Three small parts tie the thin hood of a greenhouse robot's camera head to the flat ASA floor inside it, so that the hood can be taken off again and again. The hood's wall is 3 mm thick, leans inward by 3 degrees and has an inside radius of about 150 mm; at each part an M3 x 8 countersunk screw enters square to the wall, 7 mm above the floor's top. The floor ends close to the wall. Reckon with a 60 N tug on one of them, in warm, damp air; fifteen are needed a year.

The screw needs a metal thread behind a curved, leaning wall, and the part needs a flat foot on the floor. A small solid block in PA12 gives both, and printing shapes the curved face at no extra cost.

The block is 20 mm wide and 14 mm high, so the screw sits at mid-height. Its outer face copies the hood's inside with 0.05 mm to spare, so tightening the screw does not pull the wall out of shape.

A 4 mm hole, 8 mm deep and square to the wall, takes a heat-set M3 insert 4 mm long and leaves room for the screw's end. Brass or steel threads survive repeated opening; threads in nylon would wear.

The foot is about 20 x 16.5 mm and is bonded to the floor. A 60 N tug, 7 mm above the floor, loads that joint with 0.2 MPa in shear and about 0.5 MPa in peel.

The part in build123d (millimetres):

```python
"""Hood block. The origin lies on the axis of the hood's round back, level with the floor's underside; the floor's top is at z = 5, and the wall lies toward -y."""

import functools
import math
from build123d import *

def tan(angle):
    return math.tan(math.radians(angle))


ON_BASE = (Align.CENTER, Align.CENTER, Align.MIN)
INSERT = {3: (4, 4), 4: (5, 6)}  # heat-set inserts: hole, length
wall = 3
head_floor_t = 5
hood_half_w, hood_h, hood_crown_r, hood_shoulder_r, hood_draft = 153, 170, 190, 105, 3
hood_visor = 30  # straight part; the back is the same arch turned about the upright
hood_screw_z = 12
hood_block_w = 20
hood_block_h = 14


def holes(places, diameter, low, high, plane=Plane.XY):
    """Drills the open part, square to the plane."""
    with Locations(plane.offset(low)), Locations(*places):
        Cylinder(diameter / 2, high - low, align=ON_BASE, mode=Mode.SUBTRACT)


def hood_arch(inset, crown_r=hood_crown_r, height=hood_h):
    """Half the hood's outline from the front, drawn in by inset."""
    with BuildSketch() as arch:
        with Locations((0, height - crown_r)):
            Circle(crown_r - inset)
        side = [(hood_half_w - inset - z * tan(hood_draft), z) for z in (-inset, height)]
        Polygon((0, -inset), *side, (0, height), align=None, mode=Mode.INTERSECT)
        fillet([v for v in arch.vertices() if v.X > 1 and v.Y > 1], hood_shoulder_r - inset)
    return arch.sketch


@functools.cache
def hood_body(inset, visor=hood_visor):
    arch = Plane.XZ * hood_arch(inset)
    with BuildPart() as body:
        extrude(arch, visor, dir=(0, -1, 0))
        mirror(about=Plane.YZ)
        revolve(arch, Axis.Z, 180)
    return body.part


def hood_screw_place(azimuth):
    """On the hood's outside; z points outward."""
    return Rot(0, 0, azimuth) * Pos(0, -hood_half_w + hood_screw_z * tan(hood_draft), hood_screw_z) * Rot(90 - hood_draft, 0, 0)


with BuildPart() as block:
    with Locations((0, -hood_half_w, head_floor_t)):
        Box(hood_block_w, hood_block_w, hood_block_h, align=(Align.CENTER, Align.MIN, Align.MIN))
    with Locations(Rot(0, 0, 180)):
        add(hood_body(wall + 0.05), mode=Mode.INTERSECT)
    holes([(0, 0)], INSERT[3][0], -wall - 2 * INSERT[3][1], 0, Plane(hood_screw_place(0)))

result = block.part
```
